We need the front end of an electric motor, 20,000 a year. It bolts to the machine, carries the front bearing and centres the rotor in a 0.1 mm air gap. Depths run rearward from the mounting face.

- Machine: pilot 73 mm across, 1.5 high; four M5 screws on a 69.6 square. Body limit 86 across the sides.
- Bearing 12 x 32 x 10, front face at depth 3; its inner ring turns. It brings 295 N radial and up to 160 N forward. The 12 mm shaft passes out.
- Steel shell: front end at depth 9, bore 82.4, outside 85.5.
- Four countersunk M4 screws on a 75 circle, on the diagonals, heads 8 across and below the mounting face.
- A 3 x 24 dowel on that circle, at the bottom, reaching back to depth 26.5.
- Winding ends: between radius 26 and 39.2 they stay behind depth 7, except eight pins midway between the screw and axis directions, which reach depth 5.

Indoors, dust and spray.

One piece has to join a square bolt pattern, a round shell and a bearing seat, which suits a die casting in A380. Turning is kept to the mounting face, the pilot's rim, the spigot with its shoulder, and the bearing pocket.

The spigot is 82.44 mm across and 3 long, so it sits 0.04 tight in the shell. The pocket is bored to 32.01, within 32 H7, and kept true to the spigot, because any offset comes out of the air gap. Its floor is relieved 1 mm deep inside about 25 mm, clear of the turning inner ring.

The plate is 82.5 mm square and 4.5 thick; its corners carry the 5.5 mm bolt holes outside the round skirt. Counterbores sink the M4 heads 0.7 below the face and cut the pilot's rim. From behind, the casting is hollow up to depth 2.5, which leaves room for the winding. Four 2.8 mm gussets tie the hub to the screw bosses and drop to depth 6.5 at radius 26, under the winding ends. The dowel's hole is reamed to 2.98, a press fit.

CAD program (CadQuery, mm):

```python
"""Front flange. z runs rearward from the mounting face, and y is up."""

import math
import cadquery as cq

BODY_D = 86
SHELL_FRONT = 9
SHELL_LAND = 82.4
SPIGOT_LENGTH, SPIGOT_GRIP = 3, 0.04  # lightly pressed into the shell's ground bore: no play for the air gap to lose
LEAD_IN = 0.3
STOCK = 0.5  # on faces that are turned
DRAFT_OUT, DRAFT_IN = 2, 3
ROOT_FILLET, SMALL_FILLET = 0.8, 0.6
ROOM_D, HUB_D = 80, 39  # at the open end
RIB_WIDTH = 2.8
RELIEF_D, RELIEF_DEPTH = 25, 1  # keeps the pocket's floor off the inner ring
FLANGE_SQUARE, FLANGE_CORNER, FLANGE_THICK = 82.5, 6.5, 4.5
FLANGE_PARTING, FLANGE_EDGE = 3.5, 0.8
FLANGE_FLOOR = 2.5
MOUNT_PITCH, MOUNT_HOLE = 69.6, 5.5
PILOT_D, PILOT_HEIGHT = 73, 1.5
RECESS_INNER, RECESS_OUTER, RECESS_DEPTH, RECESS_RIB, RECESS_CORNER, RECESS_SLOPE = 35.4, 56.2, 0.9, 4.8, 1.2, 25
RECESS_BLEND = 0.5
FACE_HOLE, FACE_HOLE_CIRCLE = 2.5, 33.6
FACE_HOLE_DEPTH = 3
SHAFT_HOLE, NOTCH_D, NOTCH_WIDTH = 14.2, 15.4, 5
FLANGE_BOSS_TOP, GUSSET_REACH = 6.5, 26
TIE_CIRCLE = 75
TIE_HOLE = 4.3
TIE_BOSS = 8.4
TIE_HEAD, TIE_RIM, TIE_SINK, TIE_COUNTERBORE = 8, 0.3, 0.7, 8.6
TIE_ANGLES = (45, 135, 225, 315)
DOWEL_D = 3
DOWEL_DEPTH = 4
DOWEL_ANGLE = 270
DOWEL_SEAT = DOWEL_D - 0.02
DOWEL_DRILL = 2.8
DOWEL_DRILL_DEPTH = 4.6
BEARING_D = 32
BEARING_WIDTH = 10
POCKET_D = BEARING_D + 0.01  # H7
FRONT_BEARING = 3
STACK_FRONT = 16
COLLAR_FRONT = FRONT_BEARING + BEARING_WIDTH


def lean(height, angle):
    return height * math.tan(math.radians(angle))


def polar(radius, angle):
    return radius * math.cos(math.radians(angle)), radius * math.sin(math.radians(angle))


def section(corners):
    """A closed outline of (radius, z) for a revolve."""
    return cq.Workplane("XZ").polyline(corners).close()


TIE_PLACES = [polar(TIE_CIRCLE / 2, angle) for angle in TIE_ANGLES]
DOWEL_PLACE = polar(TIE_CIRCLE / 2, DOWEL_ANGLE)


def cored_pocket(relief, seat, mouth):
    """A bearing pocket as cast, with stock to bore"""
    wall = POCKET_D / 2 - STOCK / 2
    corners = [(RELIEF_D / 2 - STOCK, relief), (wall - lean(abs(mouth - seat), DRAFT_IN), seat)]
    pocket = section([(0, relief), corners[0], (RELIEF_D / 2, seat), corners[1], (wall, mouth), (0, mouth)]).revolve()
    return (
        pocket.edges("%CIRCLE")
        .filter(lambda edge: any(abs(edge.radius() - radius) < 1e-6 for radius, _ in corners))
        .fillet(ROOT_FILLET)
    )


def roots(room, floor):
    """The edges of a casting's room that lie on its floor or rise from it."""
    return room.edges().filter(lambda edge: any(abs(v.Z - floor) < 1e-6 for v in edge.Vertices()))


def dowel_hole():
    """Reamed, with a lead-in; its mouth at z = 0, and its floor toward -z"""
    seat, drill = DOWEL_SEAT / 2, DOWEL_DRILL / 2
    return section([(0, 0), (seat + LEAD_IN, 0), (seat, -LEAD_IN), (seat, -DOWEL_DEPTH), (drill, -DOWEL_DEPTH),
                    (drill, -DOWEL_DRILL_DEPTH), (0, -DOWEL_DRILL_DEPTH - lean(drill, 20))]).revolve()


def flange_room():
    """The room for the coil ends in the front flange, round its hub, gussets and bosses"""
    height = COLLAR_FRONT - FLANGE_FLOOR
    floor = cq.Workplane("XY", origin=(0, 0, FLANGE_FLOOR))
    room = section([(ROOM_D / 2 - lean(height, DRAFT_OUT), FLANGE_FLOOR), (ROOM_D / 2, COLLAR_FRONT), (HUB_D / 2, COLLAR_FRONT),
                    (HUB_D / 2 + lean(height, DRAFT_IN), FLANGE_FLOOR)]).revolve()
    gussets = (
        floor.polarArray(HUB_D / 2 - 2, TIE_ANGLES[0], 360, len(TIE_ANGLES))
        .rect((TIE_CIRCLE - HUB_D) / 2, RIB_WIDTH, centered=(False, True))
        .extrude(height, taper=DRAFT_IN)
        .intersect(section([(0, COLLAR_FRONT - 1), (HUB_D / 2 - 1, COLLAR_FRONT - 1), (GUSSET_REACH, FLANGE_BOSS_TOP),
                            (TIE_CIRCLE / 2, FLANGE_BOSS_TOP), (TIE_CIRCLE / 2, 0), (0, 0)]).revolve())
    )
    bosses = (
        floor.pushPoints([*TIE_PLACES, DOWEL_PLACE])
        .circle(TIE_BOSS / 2)
        .extrude(FLANGE_BOSS_TOP - FLANGE_FLOOR, taper=2 * DRAFT_IN)
    )
    room = room.cut(gussets.union(bosses))
    return roots(room, FLANGE_FLOOR).fillet(ROOT_FILLET)


def recess_outline():
    """One curved recess, on +x between two diagonal ribs"""
    inner, outer = RECESS_INNER / 2, RECESS_OUTER / 2
    inner_end = 45 - math.degrees(math.asin(RECESS_RIB / 2 / inner))
    outer_end = 45 - math.degrees(math.asin(RECESS_RIB / 2 / outer))
    a, b = polar(inner, -inner_end), polar(outer, -outer_end)
    c, d = polar(outer, outer_end), polar(inner, inner_end)
    return (
        cq.Sketch()
        .segment(a, b)
        .arc(b, (outer, 0), c)
        .segment(c, d)
        .arc(d, (inner, 0), a)
        .assemble()
        .vertices()
        .fillet(RECESS_CORNER)
    )


def flange_casting():
    """The front flange as it leaves the die; z = 0 is the finished mounting face."""
    shoulder, end = SHELL_FRONT + STOCK, SHELL_FRONT + SPIGOT_LENGTH + STOCK
    pilot, spigot = PILOT_D / 2 + STOCK, SHELL_LAND / 2 + STOCK
    seat, relief = FRONT_BEARING + STOCK, FRONT_BEARING - RELIEF_DEPTH
    # Square plate, drafted both ways from the parting
    parting = cq.Workplane("XY", origin=(0, 0, FLANGE_PARTING))
    square = cq.Sketch().rect(FLANGE_SQUARE, FLANGE_SQUARE).vertices().fillet(FLANGE_CORNER)
    casting = (
        parting.placeSketch(square).extrude(-STOCK - FLANGE_PARTING, taper=DRAFT_OUT)
        .union(parting.placeSketch(square).extrude(FLANGE_THICK - FLANGE_PARTING, taper=DRAFT_OUT))
        .faces(">Z").edges().fillet(FLANGE_EDGE)
    )
    # Pilot, round skirt and spigot
    casting = casting.union(section([
        (0, -PILOT_HEIGHT), (pilot - lean(PILOT_HEIGHT, DRAFT_IN), -PILOT_HEIGHT), (pilot, -STOCK),
        (BODY_D / 2 - lean(FLANGE_PARTING + STOCK, DRAFT_OUT), -STOCK), (BODY_D / 2, FLANGE_PARTING),
        (BODY_D / 2 - lean(shoulder - FLANGE_PARTING, DRAFT_OUT), shoulder), (spigot, shoulder),
        (spigot - lean(SPIGOT_LENGTH, DRAFT_IN), end), (GUSSET_REACH, end), (GUSSET_REACH, COLLAR_FRONT), (0, COLLAR_FRONT),
    ]).revolve())
    casting = (
        casting.edges("%CIRCLE")
        .filter(lambda edge: abs(edge.Center().z - FLANGE_THICK) < 0.01 and edge.radius() > FLANGE_CORNER)
        .fillet(SMALL_FILLET)
    )
    casting = casting.cut(flange_room()).cut(cored_pocket(relief, seat, COLLAR_FRONT))
    # Shaft hole with four notches
    pilot_face = cq.Workplane("XY", origin=(0, 0, -PILOT_HEIGHT))
    notches = (
        cq.Sketch()
        .rect(NOTCH_WIDTH, 2 * NOTCH_D)
        .rect(2 * NOTCH_D, NOTCH_WIDTH)
        .circle(NOTCH_D / 2, mode="i")
        .clean()
    )
    casting = casting.cut(pilot_face.placeSketch(notches).extrude(PILOT_HEIGHT + relief, taper=DRAFT_IN))
    casting = casting.cut(pilot_face.circle(SHAFT_HOLE / 2).extrude(PILOT_HEIGHT + relief, taper=DRAFT_IN))
    # Four curved recesses between diagonal ribs
    recess = pilot_face.placeSketch(recess_outline()).extrude(RECESS_DEPTH, taper=RECESS_SLOPE)
    for angle in (0, 90, 180, 270):
        casting = casting.cut(recess.rotate((0, 0, 0), (0, 0, 1), angle))
    floors = casting.faces("|Z").filter(lambda face: abs(face.Center().z - (RECESS_DEPTH - PILOT_HEIGHT)) < 0.01).vals()
    rims = [wire for wire in casting.faces("<Z").val().innerWires() if wire.Length() > math.pi * RECESS_INNER / 2]
    casting = casting.newObject([edge for shape in (*floors, *rims) for edge in shape.Edges()]).fillet(RECESS_BLEND)
    # Four small cored holes
    return casting.cut(
        pilot_face.polarArray(FACE_HOLE_CIRCLE / 2, TIE_ANGLES[0], 360, len(TIE_ANGLES))
        .circle(FACE_HOLE / 2)
        .extrude(FACE_HOLE_DEPTH, taper=DRAFT_IN)
    )


spigot, end, outside = (SHELL_LAND + SPIGOT_GRIP) / 2, SHELL_FRONT + SPIGOT_LENGTH, FLANGE_SQUARE
flange = flange_casting()
# Mounting face and pilot
flange = flange.cut(section([(PILOT_D / 2 - LEAD_IN, -PILOT_HEIGHT), (PILOT_D / 2, LEAD_IN - PILOT_HEIGHT), (PILOT_D / 2, 0),
                             (outside, 0), (outside, -PILOT_HEIGHT)]).revolve())
# Spigot and shoulder for the shell
flange = flange.cut(section([(GUSSET_REACH, end), (spigot - LEAD_IN, end), (spigot, end - LEAD_IN), (spigot, SHELL_FRONT),
                             (outside, SHELL_FRONT), (outside, STACK_FRONT), (GUSSET_REACH, STACK_FRONT)]).revolve())
# Bearing pocket
flange = flange.cut(section([(0, FRONT_BEARING), (POCKET_D / 2, FRONT_BEARING), (POCKET_D / 2, COLLAR_FRONT - STOCK),
                             (POCKET_D / 2 + STOCK, COLLAR_FRONT), (0, COLLAR_FRONT)]).revolve())
# Mounting holes
flange = (
    flange.copyWorkplane(cq.Workplane("YX"))
    .rarray(MOUNT_PITCH, MOUNT_PITCH, 2, 2)
    .cskHole(MOUNT_HOLE, MOUNT_HOLE + 2 * LEAD_IN, 90, depth=FLANGE_THICK)
)
# Sunk seats of the tie screws
tie_seat = cq.Workplane("YX", origin=(0, 0, TIE_SINK + TIE_RIM))
flange = (
    flange.copyWorkplane(tie_seat)
    .pushPoints(TIE_PLACES)
    .cskHole(TIE_HOLE, TIE_HEAD, 90, depth=FLANGE_BOSS_TOP)
)
flange = flange.cut(tie_seat.pushPoints(TIE_PLACES).circle(TIE_COUNTERBORE / 2).extrude(FLANGE_THICK))
flange = (
    flange.copyWorkplane(cq.Workplane("YX", origin=(0, 0, -PILOT_HEIGHT)))
    .pushPoints(TIE_PLACES)
    .cskHole(TIE_COUNTERBORE, TIE_COUNTERBORE + 2 * LEAD_IN, 90, depth=PILOT_HEIGHT)
)
flange = flange.cut(dowel_hole().translate((*DOWEL_PLACE, FLANGE_BOSS_TOP)))

result = flange
```
